We need a closure for the far end of a long steel channel that houses mains outlets.

The channel is 48.4 mm wide inside, with 1.2 mm walls and sides 50.8 high from its outer back face. It has holes for countersunk M3 screws 9 mm from the end: one in each side, 8.7 above the back face, and one in the back on the centreline. The last outlet moulding starts 16.0 mm in from the end, fills the width between heights 47.6 and 53.3, and may be leaned on.

The closure must cover the end and the strip of open front before the moulding. It has to take a 250 N push inward anywhere on the end face. Dry indoor air. 4,000 a year; we have a turret punch and a press brake.

One piece of 1.2 mm DC01 steel does both jobs. It is an end wall with two side ears, a foot and a top, all folded from one blank on the brake and powder coated. It is 48 mm wide, so it slides between the channel's sides with 0.2 mm to spare on each.

The three screws need threads, and 1.2 mm of sheet holds little more than two turns of M3. Drawn collars in the ears and the foot raise that to 2.3 mm.

A push low on the wall goes into the three screws, about 83 N each if shared evenly. A push near the top would tip the cap inward about those screws. The top therefore runs 15.7 mm in, and after 0.3 mm its edge meets the moulding, which props it. The ears stop 1.6 mm above the foot and 2 mm below the top, which leaves the corners open for folding.

Powder coated all over, the cap would have no sure path to earth, and a loose mains wire could make it live. The three threads and the whole underside of the foot are therefore masked before coating. The channel is earthed, and its designer is asked to leave the last 17 mm of its back bare on the inside, 1.3 mm more than the foot covers, so that the screw clamps steel to steel. In dry indoor air the bare steel needs no other coat. Bare spots round the hole alone would not do, as the coating about them would hold the sheets apart. The masks change no shape, so the program only names them in a comment.

The part in OpenSCAD (millimetres):

```openscad
// End cap. An end wall with two ears, a foot and a top; x from the end face.

$fn = 96;

LENGTH = 1750;
WIDTH = 50.8;
DEPTH = 50.8;
SEAM = 0.3;
SHEET = 1.2;
BEND_R = 1.2;
BEND = BEND_R + SHEET;
HALF = WIDTH / 2;
INNER = HALF - SHEET - 0.2;  // half the width over the ears, which nest in the channel
EDGE_GAP = 0.4;  // where a cut edge faces a wall
EDGE_Y = HALF - SHEET - EDGE_GAP;
COLLAR_H = 1.1;
WEB = INNER - BEND - 0.8;  // half the width of a flange between two bends
LOW_Z = 8.7;  // height of the side screws
EAR_Z = 4;  // height of the ears' lower edge
END_CAP_SCREW = 9;
BANK_X = [355, 560, 927, 1132, 1337, 1542];
BANK_LENGTH = 192;

END_CAP_L = LENGTH - BANK_X[len(BANK_X) - 1] - BANK_LENGTH - SEAM;
CORNER = BEND + 0.8;

eps = 0.01;

// rectangle from x = 0, centred on y, with its two corners at x = 0 rounded
module rounded(length, width, r) {
    hull() {
        for (side = [-1, 1])
            translate([r, side * (width / 2 - r)]) circle(r);
        translate([r, -width / 2]) square([length - r, width]);
    }
}

// sheet bent to a U, open towards +x
module bent_sheet(length, width) {
    difference() {
        rounded(length, width, BEND);
        translate([SHEET, 0]) rounded(length, width - 2 * SHEET, BEND_R);
    }
}

// end wall with the two ears
module ears() {
    translate([0, 0, EAR_Z])
        linear_extrude(DEPTH - CORNER - EAR_Z)
            bent_sheet(END_CAP_L, 2 * INNER);
}

// end wall with the foot and the top
module flanges() {
    translate([0, 0, (DEPTH + SHEET) / 2])
        rotate([90, 0, 0])
            linear_extrude(2 * WEB, center = true)
                bent_sheet(END_CAP_L, DEPTH - SHEET);
}

// the top is wider beyond the bends
module top() {
    translate([CORNER, -EDGE_Y, DEPTH - SHEET])
        cube([END_CAP_L - CORNER, 2 * EDGE_Y, SHEET]);
}

// places on the outer faces, z pointing into the cap
module screws() {
    for (side = [-1, 1])
        translate([END_CAP_SCREW, side * INNER, LOW_Z])
            rotate([side * 90, 0, 0]) children();
    translate([END_CAP_SCREW, 0, SHEET]) children();
}

// Drawn collars, tapped M3.
module collars() {
    difference() {
        union() {
            children();
            // each collar starts within the sheet
            screws()
                translate([0, 0, SHEET / 2])
                    cylinder(h = SHEET / 2 + COLLAR_H, d = 3 + SHEET);
        }
        screws()
            translate([0, 0, -eps])
                cylinder(h = SHEET + COLLAR_H + 2 * eps, d = 3);
    }
}

// the threads and the whole underside of the foot are masked before coating, to earth the cap
module cap() {
    collars() {
        ears();
        flanges();
        top();
    }
}

cap();
```
